A turtle toy's visible top: domed head and feet round the keys, with a smile to feel. Centre axis; heights from the floor; angles from the head; mm.
- Lower shell: seam 22.5; body radius 90, head 53.4 at 94, feet 44.4 at 98, ±68°, and 51.4 at 103.5, ±146.5°; lip 2 high, 1.4 inside. Its posts end at 55, radius 93.5, ±20°, ±83°, ±131.5°, with 2.9 screws from below.
- Foot lenses: everything beyond radius 100 below 44.5, plus a lip like the seam's.
- Keys: radius 85, hem at 57, moving 1.8 down.
- Key carrier, to be held down: lug pairs 15 wide, tops 76, out to radius 87.8, at 6°, ±68°, ±146.5°.
- Eyes: on the crown 109.5 ahead, each with posts 5.3 thick, 20 and 34 off the middle; their lamp board's top lies at 58. Children pull at them.
- Drops onto hard floors; 20,000 a year.

ABS takes knocks and a polished surface, and injection moulding gives the whole skin in one piece, 2.5 mm thick with a degree of draft. Creases between the domes and the body are rounded to 5 mm, since a fall would start cracks there.

The key opening has a radius of 85.8 mm, 0.8 mm more than the keys, and a collar 2 mm thick that reaches down to 56. Five notches in the collar, 15.8 mm wide, end at 76 and press on the carrier's lugs. Closing the shell therefore fixes the carrier without more screws.

Six bosses with 2.3 mm holes stand on the lower shell's posts. Under each eye a slot 5.8 mm wide lets its posts and the light through. Two pegs beside each slot end on the lamp board, so a pull on an eye ends in them. The smile stands out 0.5 mm on the upright chin and needs a slide in the mould.

The part in build123d (millimetres):

```python
"""Upper shell."""

import math
from functools import cache
from build123d import *

WALL = 2.5
THIN = 2
DRAFT, SKIN_DRAFT = 0.55, 1
PLAY = 0.2  # between mouldings
BIG = dict(boss=6.2, pilot=2.3, clear=3.2, well=6.4)  # for 2.9 thread-forming screws
SMALL = dict(boss=5, pilot=1.75, pilot_pc=1.9, clear=2.4)  # for 2.2 thread-forming screws; polycarbonate cracks round a tighter pilot
HEAD, FRONT_FOOT, REAR_FOOT = (94, 53, 40), (98, 44, 41), (103.5, 51, 43.5)
AHEAD, FRONT_SPLAY, REAR_SPLAY = -90, 68, 146.5
FEET = [(foot, AHEAD + side * splay) for foot, splay in ((FRONT_FOOT, FRONT_SPLAY), (REAR_FOOT, REAR_SPLAY)) for side in (1, -1)]
LOBES = [(HEAD, AHEAD), *FEET]
BELLY_Z, SEAM_Z, WAIST_Z = 17.5, 22.5, 44.5  # underside, joint of the two shells, foot of the domes
BODY_R, NECK_Z, NECK_ROUND, NECK_BLEND = 90, 63.5, 3.5, 5
WELL_R, WELL_Z = 85.8, 56  # the opening for the keys, and the lower edge of its wall
LIP_HIGH, LIP_INSET = 2, 1.4  # step joints
ANKLE_R = 100  # the lenses begin here
PILLAR_R, PILLAR_Z, PILLAR_BORE_Z = 93.5, 55, 72
PILLAR_BEARINGS = [AHEAD + side * turn for turn in (20, FRONT_SPLAY + 15, REAR_SPLAY - 15) for side in (1, -1)]
SMILE_X, SMILE_Z, CHEEK_X, SMILE_WIDE, SMILE_HIGH = 22.5, (29, 40), (21, 35.5), 2, 0.5  # a raised line on the chin
LEAD_GAP, LEAD_TOP = 10, 76  # notches for the lamp leads
LUG_WIDE = 2.5  # on the key carrier, at each side of a lead; the upper shell holds them down
LUG_GAP = LEAD_GAP + 2 * LUG_WIDE + 4 * PLAY
LEAD_BEARINGS = [AHEAD + 6, *[bearing for _, bearing in FEET]]  # to the eyes and the feet
EYE_Y = -109.5
EYE_POSTS = (20, 34)
EYE_BOARD_Z = 58
EYE_REST_Y = 5.5


def lean(height, draft=DRAFT):
    return abs(height) * math.tan(math.radians(draft))


def polar(radius, bearing):
    return radius * math.cos(math.radians(bearing)), radius * math.sin(math.radians(bearing))


def turned(*points):
    """A body of revolution about z through points (r, z) or (r, z, corner radius)."""
    with BuildPart() as body:
        with BuildSketch(Plane.XZ) as section:
            Polygon(*[point[:2] for point in points], align=None)
            for r, z, corner in (point for point in points if len(point) == 3):
                fillet(section.vertices().sort_by_distance((r, z, 0))[0], corner)
        revolve(axis=Axis.Z)
    return body.part


def peg(d, root, tip, draft=DRAFT):
    """A round boss or core pin, d across at its root, with draft toward its tip."""
    return turned((0, root), (d / 2, root), (d / 2 - lean(tip - root, draft), tip), (0, tip))


def pin(d, z0, z1):
    return peg(d, z0, z1, 0)


def pilot(d, mouth, end, chamfer=0.3, draft=DRAFT):
    """A cored hole, d across behind the lead-in at its mouth."""
    way = math.copysign(chamfer, end - mouth)
    return turned((0, mouth), (d / 2 + chamfer, mouth), (d / 2, mouth + way), (d / 2 - lean(end - mouth, draft), end), (0, end))


def drawn(sketch, root, tip, draft=DRAFT):
    """A sketch extruded from the height root to the height tip, with draft."""
    face = Pos(0, 0, root) * sketch.face()
    with BuildPart() as body:
        extrude(face if tip > root else -face, abs(tip - root), taper=draft)
    return body.part


def block(x, y, root, tip, corner=0, draft=DRAFT):
    """A rib, pad or pocket: x and y are its width about the origin, or (from, to)."""
    (x0, x1), (y0, y1) = (v if isinstance(v, tuple) else (-v / 2, v / 2) for v in (x, y))
    with BuildSketch() as outline:
        with Locations(((x0 + x1) / 2, (y0 + y1) / 2)):
            Rectangle(x1 - x0, y1 - y0)
        if corner:
            fillet(outline.vertices(), corner)
    return drawn(outline.sketch, root, tip, draft)


def turns(*bearings):
    return [Rot(0, 0, bearing) for bearing in bearings]


PILLARS = [polar(PILLAR_R, bearing) for bearing in PILLAR_BEARINGS]


@cache
def lobe(size, inset=0.0, low=SEAM_Z):
    """The head or a foot on +x: an elliptic dome over an upright side."""
    centre, radius, height = size[0], size[1] - inset, size[2] - inset
    with BuildPart() as body:
        with BuildSketch(Plane.XZ):
            with BuildLine():
                crown = Bezier((radius, WAIST_Z), (radius - lean(height, SKIN_DRAFT), WAIST_Z + height), (0, WAIST_Z + height), weights=(1, math.sqrt(0.5), 1))
                Polyline(crown @ 1, (0, low), (radius + lean(WAIST_Z - low, SKIN_DRAFT), low), crown @ 0)
            make_face()
        revolve(axis=Axis.Z)
    return Pos(centre, 0) * Rot(0, 0, 180) * body.part


def plan(inset=0.0):
    """The outline of the shell at its seam."""
    with BuildSketch() as outline:
        Circle(BODY_R - inset)
        for (centre, radius, _), bearing in LOBES:
            with Locations(Rot(0, 0, bearing) * Pos(centre, 0) * Rot(0, 0, 180)):
                Circle(radius + lean(WAIST_Z - SEAM_Z, SKIN_DRAFT) - inset)
        fillet([v for v in outline.vertices() if abs(math.hypot(v.X, v.Y) - BODY_R + inset) < 0.01], NECK_BLEND + inset)
    return outline.sketch


@cache
def skin():
    """The outside of the upper shell: five lobes blended into the round body."""
    with BuildPart() as body:
        add(turned((0, SEAM_Z), (BODY_R, SEAM_Z), (BODY_R - lean(NECK_Z - SEAM_Z, SKIN_DRAFT), NECK_Z, NECK_ROUND), (0, NECK_Z)), rotation=(0, 0, AHEAD))
        add([Rot(0, 0, bearing) * lobe(size) for size, bearing in LOBES])
        creases = [edge for edge in body.edges(Select.NEW) if edge.center().Z > SEAM_Z + 1]
        fillet(creases, NECK_BLEND)
    return body.part


def lens_window(foot, more=1.0, top=WAIST_Z, ankle=ANKLE_R):
    """The room that a lens takes out of the shell, for a foot on +x."""
    with BuildPart() as window:
        with Locations((foot[0], 0)):
            add(pin(2 * (foot[1] + more), BELLY_Z - 5, top), rotation=(0, 0, 180))
        add(peg(2 * ankle, SEAM_Z + 40, BELLY_Z - 10, 0.6), rotation=(0, 0, 180), mode=Mode.SUBTRACT)
    return window.part


def smile():
    """A bow with a level stroke toward each cheek."""
    low, high = SMILE_Z
    with BuildSketch() as line:
        with BuildLine() as bow:
            ThreePointArc((-SMILE_X, high), (0, low), (SMILE_X, high))
        SlotArc(bow.edge(), SMILE_WIDE)
        for side in (1, -1):
            with Locations((side * sum(CHEEK_X) / 2, high + 0.4)):
                SlotCenterToCenter(CHEEK_X[1] - CHEEK_X[0], SMILE_WIDE)
    with BuildPart() as bead:
        extrude(Plane.XZ.offset(HEAD[0]) * line.sketch, HEAD[1] + 2)
        add(lobe(HEAD, -SMILE_HIGH), rotation=(0, 0, AHEAD), mode=Mode.INTERSECT)
    return bead.part


def well_notch():
    """Passes a lamp lead; its top bears on two of the key carrier's lugs."""
    return block((WELL_R - 1.5, WELL_R + 3), LUG_GAP, WELL_Z - 1, LEAD_TOP)


def eye_slot():
    wide = SMALL["boss"] + 0.8
    with BuildSketch() as outline:
        SlotCenterToCenter(EYE_POSTS[1] - EYE_POSTS[0], wide)
    return drawn(outline.sketch, WAIST_Z + HEAD[2], EYE_BOARD_Z)


top = WAIST_Z + REAR_FOOT[2] + 1
with BuildPart() as room:
    add([Rot(0, 0, bearing) * lobe(size, WALL, SEAM_Z - 1) for size, bearing in LOBES])
    add(peg(2 * (WELL_R + THIN + lean(top - WELL_Z)), top, WELL_Z), rotation=(0, 0, AHEAD), mode=Mode.SUBTRACT)
    add(peg(2 * (BODY_R - WALL), SEAM_Z - 1, WELL_Z, SKIN_DRAFT), rotation=(0, 0, AHEAD))
with BuildPart() as bosses:
    with Locations(*PILLARS):
        add(peg(BIG["boss"] + 0.3, top, PILLAR_Z))
        add(pilot(BIG["pilot"], PILLAR_Z, PILLAR_BORE_Z), mode=Mode.SUBTRACT)
    with Locations(*[(side * sum(EYE_POSTS) / 2, EYE_Y + y) for side in (1, -1) for y in (EYE_REST_Y, -EYE_REST_Y)]):  # a pull on an eye ends in these
        add(peg(3.5, top, EYE_BOARD_Z))
with BuildPart() as shell:
    add(skin())
    add(smile())
    add(room.part - bosses.part, mode=Mode.SUBTRACT)
    add(peg(2 * (WELL_R + lean(top - WELL_Z + 1)), top, WELL_Z - 1), rotation=(0, 0, AHEAD), mode=Mode.SUBTRACT)
    add(drawn(plan(LIP_INSET - PLAY), SEAM_Z - 1, SEAM_Z + LIP_HIGH + PLAY, 0), mode=Mode.SUBTRACT)
    for foot, bearing in FEET:  # windows and rebates for the lenses
        add(lens_window(foot, ankle=ANKLE_R + 0.4), rotation=(0, 0, bearing), mode=Mode.SUBTRACT)
        add(lens_window(foot, PLAY - LIP_INSET, WAIST_Z + LIP_HIGH + PLAY, ANKLE_R + 1), rotation=(0, 0, bearing), mode=Mode.SUBTRACT)
    with Locations(*turns(*LEAD_BEARINGS)):
        add(well_notch(), mode=Mode.SUBTRACT)
    with Locations(*[(side * sum(EYE_POSTS) / 2, EYE_Y) for side in (1, -1)]):  # light slots under the eyes
        add(eye_slot(), mode=Mode.SUBTRACT)

result = shell.part
```
